- Carries the ball screw nut of a robot's lifting shaft above the arm's floor. One per robot, 3,000 a year.
- Datum: shaft axis, on the tops of the frame's posts.
- Posts, all on Ø83: M4 threads at 75°, 140°, 220° and 285°; Ø4 m6 dowels, standing 6 mm up, at 107.5° and 252.5°.
- Nut: flange Ø72, 6 mm thick, its underside 8.5 mm up; six M4 × 14 screws on Ø64 from 30°, from above.
- Below the flange hangs a toothed pulley, Ø50.8, already screwed to the nut. Both must go in and out from above.
- The arm's cover leaves Ø93.
- Loads: 375 N either way; about 3.5 kN downwards when the lift hits its stop.
- The nut must sit on the axis of a second nut below.

Position matters most here, and the features that set it are round, so the holder is turned from 6061-T6 tube. The Ø54 bore and the Ø72 recess are cut together, and the dowel holes are placed from that bore. The holes are Ø4.01, a push fit on the pins, and 7.5 mm deep for the 6 mm that stand up.

The bore passes the Ø50.8 pulley with 1.6 mm to spare all round, so the nut comes out as a unit.

The ring is 10 mm thick. Its recess is 1.5 mm deep and centres the flange, which leaves 8.5 mm for the nut's threads. An M4 × 14 through 6 mm of flange engages by 8 mm.

Screw heads of Ø7 on Ø83 reach out to Ø90, so that is the outside diameter, and it fits inside the cover.

The model, in OpenSCAD:

```openscad
// Nut holder.

$fn = 180;
eps = 0.01;

CLEAR_M4 = 4.5;
LEAD_IN = 0.5;

// Evenly spaced points on a bolt circle.
function circle_of(d, count, start = 0) =
    at_angles(d, [for (k = [0 : count - 1]) start + k * 360 / count]);

function at_angles(d, angles) = [for (a = angles) d / 2 * [cos(a), sin(a)]];

HOLDER_BOLTS = 83;
HOLDER_PIN_HOLE = 4.01;  // a push fit in the holder
HOLDER_PIN_DEEP = 7.5;
HOLDER_HOLES = at_angles(HOLDER_BOLTS, [75, 140, 220, 285]);
HOLDER_PINS = at_angles(HOLDER_BOLTS, [107.5, 252.5]);  // two dowels put the screw nut on the spline nut's axis
NUT_FLANGE_D = 72;
NUT_FLANGE_HOLES = circle_of(64, 6, 30);
HOLDER_D = 90;
HOLDER_T = 10;
HOLDER_RECESS = 1.5;
HOLDER_BORE = 54;

// Holes that go up from the underside.
module drilled(points, d, depth) {
    for (p = points)
        translate([p.x, p.y, -eps])
            cylinder(d = d, h = depth + eps);
}

// (radius, height) corners of a round piece.
module nut_holder_section() {
    r = HOLDER_D / 2;
    bore = HOLDER_BORE / 2;
    recess = NUT_FLANGE_D / 2;
    top = HOLDER_T;
    c = LEAD_IN;
    polygon([
        [bore, 0], [r - c, 0], [r, c], [r, top - c], [r - c, top],
        [recess + c, top], [recess, top - c],
        [recess, top - HOLDER_RECESS], [bore, top - HOLDER_RECESS]
    ]);
}

module holder() {
    difference() {
        rotate_extrude() nut_holder_section();
        drilled(NUT_FLANGE_HOLES, 4, HOLDER_T + eps);
        drilled(HOLDER_HOLES, CLEAR_M4, HOLDER_T + eps);
        drilled(HOLDER_PINS, HOLDER_PIN_HOLE, HOLDER_PIN_DEEP);
    }
}

holder();
```
